- Closes the back of a robot's lower leg over two ankle drives, and must come off for service.
- Datum: leg centre line on the floor; x forward, z up.
- Front cover: joins at x −10, half widths 35 at z 88, 50 at z 182.
- Frame: M3 threads facing rearward at x −14, z 109 and x −41, z 234, both at y 0.
- Drives with their plugs reach back to x −59 near z 190.
- Knee axis at x −13, z 352, with a 93 mm disc round it. The knee folds 125°, with up to 70 Nm and no brake, and the thigh's back is a plane through that axis, 26.5° from the thigh's line.
- A cable guide, 8.4 mm wide, rides behind the knee at y −8.2, and its 4.5 mm cable runs down into the cover.
- Indoor use, painted; 200 a year.

Folding room sets the top. I cut the cover off along a plane through the knee axis, 26.5° from the shin's line, the mirror image of the thigh's. The two planes then meet at 180 − 2 × 26.5 = 127°, just past the 125° of travel. The margin is small, so the controller must keep to the knee's limit. With the drives cut it can't: the knee then sinks until the thigh lands on this cover. Only a stop in the frames prevents that, so I've asked their designer for a metal one at 126°, good for at least 70 Nm. It must stay inside the covers' 101 mm opening. At 126° the covers are still 0.9 mm apart at the opening's edge.

The gap can also crush a finger. At full fold it is 1.8 mm at the opening's edge, and the knee closes it with up to 70 Nm, or 1400 N there, 50.5 mm from the axis. A finger needs 25 mm, which takes 29° at that edge. So with people in reach the controller must stop the knee at 98°, and I've asked its designer for that limit. A dead knee still sinks and can crush a finger, so the sloping top carries a warning: a yellow label for crushing of hands (ISO 7010 W024), 30 mm across, stuck on the paint below the cable's slot.

The rest is a 2.4 mm shell in sintered PA12, which needs no tool for its bulge. It reaches back to x −68 at the drives, clear of their plugs.

Two hollow posts run from the wall to the frame's pads. The M3 heads sit deep inside them, on 3 mm of nylon, so the shell isn't squeezed and only two 6 mm holes show. Both screws face rearward, and the cover pulls straight off.

A 12 mm slot at the top, set to one side, lets the cable in. The opening round the disc is 101 mm.

CAD program (FreeCAD, mm):

```python
"""Calf cover."""

import math
import FreeCAD as App
import Part
from FreeCAD import Vector

ANKLE_X = -3
KNEE_X, KNEE_Z = -13, 352
MEDIUM_D = 68
WALL, SEAM = 2.4, 0.3  # cover wall; joint between covers
SHIN_ROWS = ((88, -23, 49, 35, 3.4, 3.6, -10), (120, -24, 50, 38, 3.2, 3.6, -10), (138, -29, 50, 42, 3, 3.4, -10), (158, -52, 51, 47, 2.8, 3.6, -10), (182, -68, 52, 50, 2.7, 3.9, -10),
             (215, -68, 53, 51, 2.8, 3.6, -10), (255, -61, 53, 50, 3.1, 3.2, -10), (300, -51, 48, 48, 3, 3.3, -10), (334, -45, 44, 45, 3.1, 3.3, -10))
FAR = 300


def polar(radius, degrees):
    return radius * math.cos(math.radians(degrees)), radius * math.sin(math.radians(degrees))


SCREW_CLEAR, SCREW_RECESS, SCREW_GRIP = 3.4, 6, 3
BOSS_D = 10.5


def through_rows(rows, count):
    """Rows at even steps, on curves that pass through the given ones and never overshoot them."""
    steps = [math.hypot(b[0] - a[0], max(abs(v - u) for u, v in zip(a[1:4], b[1:4]))) for a, b in zip(rows, rows[1:])]
    rates = [[(v - u) / h for u, v in zip(a, b)] for a, b, h in zip(rows, rows[1:], steps)]
    slopes = [rates[0], *([2 * p * q / (p + q) if p * q > 0 else 0 for p, q in zip(a, b)] for a, b in zip(rates, rates[1:])), rates[-1]]
    out = []
    for i in range(count):
        s, k = i * sum(steps) / (count - 1), 0
        while k < len(steps) - 1 and s > steps[k]:
            s, k = s - steps[k], k + 1
        t, h = s / steps[k], steps[k]
        out.append([(1 + 2 * t) * (1 - t) ** 2 * a + t * (1 - t) ** 2 * h * p + t * t * (3 - 2 * t) * b + t * t * (t - 1) * h * q for a, b, p, q in zip(rows[k], rows[k + 1], slopes[k], slopes[k + 1])])
    return out


def section(z, back, front, half, full_front, full_back, widest, count=12):
    """Evenly spaced points round one row, anticlockwise from its rear left quarter."""
    fine = []
    for k in range(241):
        c, s = polar(1, k * 180 / 240)
        power, reach = (2 / full_front, front - widest) if c > 0 else (2 / full_back, back - widest)
        fine.append(Vector(widest + reach * abs(c) ** power, half * abs(s) ** power, z))
    run = [0]
    for a, b in zip(fine, fine[1:]):
        run.append(run[-1] + (b - a).Length)
    left = []
    for k in range(1, count):
        s = run[-1] * k / count
        i = max(j for j, r in enumerate(run) if r <= s)
        left.append(fine[i] + (fine[i + 1] - fine[i]) * ((s - run[i]) / (run[i + 1] - run[i])))
    points = [Vector(front, 0, z), *left, Vector(back, 0, z), *(Vector(p.x, -p.y, z) for p in reversed(left))]
    return points[count - 3:] + points[:count - 3]


def skin(rows, inset=0):
    """The smooth solid through rows, or the one that lies inset within it, open at both ends."""
    grid = [section(*row) for row in through_rows(rows, min(2 * len(rows) - 1, 21))]
    wires = []
    for i, ring in enumerate(grid):
        below, above = grid[max(i - 1, 0)], grid[min(i + 1, len(grid) - 1)]
        points = []
        for k, p in enumerate(ring):
            normal = (ring[(k + 1) % len(ring)] - ring[k - 1]).cross(above[k] - below[k])
            normal.normalize()
            points.append(p - normal * inset)
        if inset and i in (0, len(grid) - 1):
            level = ring[0].z + (0.5 if i else -0.5)
            along = [b - a for a, b in zip(below, above)]
            points = [p + a * ((level - p.z) / a.z) for p, a in zip(points, along)]
            points = [Vector(p.x, p.y, level) for p in points]
        curve = Part.BSplineCurve()
        curve.interpolate(Points=points, PeriodicFlag=True, Parameters=[float(k) for k in range(len(points) + 1)])
        wires.append(Part.Wire([curve.toShape()]))
    return Part.makeLoft(wires, True, False, False, 8)


BACKWARD = Vector(-1, 0, 0)
UPPER_LINKAGE_X = -3
KNEE_LANE = -8.2
BLADE = 11  # half the depth of the ankle fork
CALF_SEAT = UPPER_LINKAGE_X - MEDIUM_D / 2 - 4
CALF_SCREWS = [Vector(ANKLE_X - BLADE - 3, 0, 109), Vector(CALF_SEAT - 3, 0, 234)]

KNEE_OPENING = 101
FOLD = 26.5
HEM_R = 2


def knee_hollow(inset=0):
    """What is scooped out behind the knee, below it."""
    down, back = polar(1, FOLD)
    x, z = KNEE_X + inset * down, KNEE_Z - inset * back
    corners = [(x, z), (x - 200 * back, z - 200 * down), (x - 200, z + 30), (x, z + 30), (x, z)]
    profile = Part.makePolygon([Vector(u, -FAR, v) for u, v in corners])
    return Part.Face(profile).extrude(Vector(0, 2 * FAR, 0))


# The rear half of the shin, with its hem rounded
joint_x = SHIN_ROWS[0][6] - SEAM / 2
hem_z = SHIN_ROWS[0][0]
rear = Part.makeBox(FAR, 2 * FAR, 2 * FAR, Vector(joint_x - FAR, -FAR, 0))
body = skin(SHIN_ROWS).common(rear).Solids[0]
hem = [e for e in body.Edges if abs(e.CenterOfMass.z - hem_z) < 0.01 and e.CenterOfMass.x < joint_x - 0.01]
body = body.makeFillet(HEM_R, hem)
body = body.cut(knee_hollow())

# The crush warning's label goes on the flat sloping top, round z 280
cover = body.cut(skin(SHIN_ROWS, WALL).cut(knee_hollow(WALL)))
cover = cover.cut(Part.makeCylinder(KNEE_OPENING / 2, 2 * FAR, Vector(KNEE_X, -FAR, KNEE_Z), Vector(0, 1, 0)))

# Bosses that end inside the wall
within = skin(SHIN_ROWS, WALL / 2)
for seat in CALF_SCREWS:
    post = Part.makeCylinder(BOSS_D / 2, SCREW_GRIP + 40, seat - BACKWARD * SCREW_GRIP, BACKWARD)
    cover = cover.fuse(post.common(within))

# Their clearance holes, counterbored for the heads
for seat in CALF_SCREWS:
    cover = cover.cut(Part.makeCylinder(SCREW_RECESS / 2, 40, seat, BACKWARD))
    cover = cover.cut(Part.makeCylinder(SCREW_CLEAR / 2, SCREW_GRIP, seat, Vector(1, 0, 0)))

# For the cable
slot = Part.makeBox(KNEE_X + FAR, 12, KNEE_Z - 296, Vector(-FAR, KNEE_LANE - 4, 296))
slot = slot.makeFillet(3, [e for e in slot.Edges if e.BoundBox.XLength > 100 and e.CenterOfMass.z < 297])
cover = cover.cut(slot)

result = cover
Part.show(result)
```
